Two holders fix a level aluminium tube, 30 mm across and drawn to ±0.1 mm, in front of a vertical plate that moves up and down with spray guns. The tube's axis lies 36 mm from the plate's front face; M8 x 20 screws come through the 8 mm plate, with 0.8 mm washers, 14 mm above and below that axis. Each holder carries 245 N and must keep the tube from turning under 20 N m, yet let it slide out when loosened, and it has to conduct the tube's charge to the screws. Make 240 a year.

A split block grips without marking the tube and opens with one screw. I mill it from 6061-T6 and leave it bare, so that it conducts between tube and screws.

The block is 72 mm long, 48 mm high and 30 mm wide. Its bore is 30.15 mm, which still slides over a tube at its upper limit of 30.1 mm. A 2 mm slit runs from the bore to the front, and an M6 screw crosses it 24 mm from the axis.

To hold 20 N m with friction of 0.15, each jaw must press with 20 / (2 × 0.15 × 0.015) = 4.4 kN. The screw can pull about 9 kN, which leaves a reserve for bending the jaws onto an undersized tube.

Two M8 threads, 14 mm deep, enter the back. The screws use 20 − 8 − 0.8 = 11.2 mm of them.

The part in CadQuery (millimetres):

```python
"""Bar holder. The level tube's axis lies on z; x points forward from the plate, and y points up."""

import cadquery as cq

SIDES = (-1, 1)
PITCH = {3: 0.5, 4: 0.7, 5: 0.8, 6: 1, 8: 1.25, 10: 1.5}  # metric coarse threads
CLEAR = {3: 3.4, 4: 4.5, 5: 5.5, 6: 6.6, 8: 9, 10: 11}  # their clearance holes
PLATE_X = 228
PLATE_T = 8
CROSS_X = 272
CROSS_D = 30
HOLDER_W = 30
HOLDER_H = 48
HOLDER_SCREW_Z = 14
HOLDER_BACK = PLATE_X + PLATE_T - CROSS_X
CLAMP_UP = 36
SLIT = 2
SLIT_SCREW = 9
CLAMP_PLAY = 0.15  # a loosened clamp slides on drawn tube to EN 754-7
CROSS_BORE = CROSS_D + CLAMP_PLAY


def tapped(d, depth):
    """Blind threads: the core hole runs three pitches deeper and ends in the drill's point."""
    core, deeper = d - PITCH[d], depth + 3 * PITCH[d]
    return (
        cq.Workplane("XY")
        .polyline([
            (0, 0),
            (0, d / 2),
            (depth, d / 2),
            (depth, core / 2),
            (deeper, core / 2),
            (deeper + 0.3 * core, 0),
        ])
        .close()
        .revolve(360, (0, 0, 0), (1, 0, 0))
    )


def clamp_screw_hole(entry, wide):
    """An M6 screw that draws a slit shut: clear up to the slit, tapped beyond it."""
    plane = cq.Workplane("XZ", origin=entry)
    return plane.circle(6 / 2).extrude(wide).union(plane.circle(CLEAR[6] / 2).extrude(wide / 2))


holder = (
    cq.Workplane("XY")
    .center((HOLDER_BACK + CLAMP_UP) / 2, 0)
    .rect(CLAMP_UP - HOLDER_BACK, HOLDER_H)
    .extrude(HOLDER_W / 2, both=True)
    .edges("|Z")
    .fillet(3)
)
holder = holder.cut(cq.Workplane("XY").circle(CROSS_BORE / 2).extrude(HOLDER_W / 2, both=True))
holder = holder.cut(cq.Workplane("XY").box(CLAMP_UP, SLIT, HOLDER_W, centered=(False, True, True)))
holder = holder.cut(clamp_screw_hole((CROSS_D / 2 + SLIT_SCREW, HOLDER_H / 2, 0), HOLDER_H))
for s in SIDES:
    holder = holder.cut(tapped(8, 14).translate((HOLDER_BACK, s * HOLDER_SCREW_Z, 0)))

result = holder
```
